- Operating face of a portable tester; closes the case over its electronics.
- Datum: centre of the panel's supports, whose tops are z = 0; y away from the user, mm.
- Supports: M3 screws at (±95, ±36); plain rests at (0, ±38).
- Case opening: 210.6 × 146.6, corners about R6. Four ribs on its walls, tops at z = 0, also carry the panel's edge: at x = ±35.5 in front, at x = −35.5 and 18 behind.
- Window: acrylic, 95 × 58 × 1.5, centred over a display whose glass lies at z = −1.4. The display's nuts, at (±55, ±28), stop a pressed panel at z = −0.4.
- Two encoders, bush Ø7 up to z = 1.5, at (±35.5, −42.5). Knob skirts turn at z = 4.5.
- Two push buttons, thread Ø12 and 9 long with a 2 mm nut, at (72, 39) and (72, 15).
- USB shell 12 × 11, top at z = 3, at (−53, 41).
- Hand pressure 100 N; flame-retardant; outdoors; IP40.
- 2,000 a year, and the layout may change.

A flat part whose layout may change does not justify a mould at 2,000 a year, so the panel is routed from 3 mm flame-retardant polycarbonate sheet. That thickness also brings its face level with the USB shell and leaves 1.5 mm below the knobs.

The outline, 209.8 × 145.8 mm, leaves about 0.4 mm to the case all round. The window drops into a pocket 1.5 mm deep, flush with the face, with 0.2 mm of play. The opening beneath is 91 × 54 mm, which leaves a ledge 2.2 mm wide for glue.

Inside corners have radii of 2.2 mm or more, so a 4 mm cutter can make them, save at the USB opening. Holes are 3.4 mm for the screws, 7.5 for the bushes and 12.2 for the buttons. The USB opening is 12.8 × 11.8 mm, because IP40 must keep out a 1.0 mm wire. An opening of 13.5 × 13 mm would leave slits up to 1.0 mm wide, and wider on one side if the socket sits off centre, so the wire would get in. Round the 12 × 11 mm shell no slit can exceed 12.8 − 12 = 11.8 − 11 = 0.8 mm, even with the shell against one side, and its play of 0.4 mm each way is still more than the bushes' 0.25. The corners are 0.5 mm, cut by a 1 mm cutter, since corners of 2.2 mm would foul the shell.

Nothing seals the panel against rain, which can get in round its edge and the knobs. After routing, its face is therefore printed, left of the window and in letters 4 mm high: "Use in dry weather only. Shut the lid in rain." The print only warns: rain that falls on the open panel can still get in.

The model, in CadQuery:

```python
"""Panel. z = 0 is its face, 3 mm above the brief's z = 0; x and y are the brief's."""

import cadquery as cq

ROOM_L, ROOM_W, ROOM_R = 211, 147, 6
SIDES = (-1, 1)
PANEL_T = 3
PANEL_SCREW_X, PANEL_SCREW_Y = 95, 36
PANEL_SCREWS = [(a * PANEL_SCREW_X, b * PANEL_SCREW_Y) for a in SIDES for b in SIDES]
PANEL_GAP, SCREW_HOLE, BUSH_HOLE, BUTTON_HOLE = 0.6, 3.4, 7.5, 12.2
VIEW, PANE, PANE_T, PANE_PLAY = (91, 54), (95, 58), 1.5, 0.2
CUT_R = 2.2  # corners of the window's opening
KNOBS = [(-35.5, -42.5), (35.5, -42.5)]
BUTTONS = [(72, 39), (72, 15)]
USB = (-53, 41)
USB_HOLE, USB_R = (12.8, 11.8), 0.5  # keeps out a 1 mm wire; corners for a 1 mm cutter


def rounded_plate(length, width, r, depth, at=(0, 0)):
    return cq.Workplane("XY").center(*at).rect(length, width).extrude(-depth).edges("|Z").fillet(r)


def rim_plate(out, depth):
    return rounded_plate(ROOM_L + 2 * out, ROOM_W + 2 * out, ROOM_R + out, depth)


panel = (
    rim_plate(-PANEL_GAP, PANEL_T)
    .cut(rounded_plate(*VIEW, CUT_R, PANEL_T))
    .cut(rounded_plate(*USB_HOLE, USB_R, PANEL_T, at=USB))
)
for places, d in ((PANEL_SCREWS, SCREW_HOLE), (KNOBS, BUSH_HOLE), (BUTTONS, BUTTON_HOLE)):
    panel = panel.cut(cq.Workplane("XY").pushPoints(places).circle(d / 2).extrude(-PANEL_T))

panel = panel.cut(
    rounded_plate(*[size + 2 * PANE_PLAY for size in PANE], CUT_R + PANE_PLAY, PANE_T)
)

# Printed on the face, left of the window: "Use in dry weather only. Shut the lid in rain."
result = panel
```
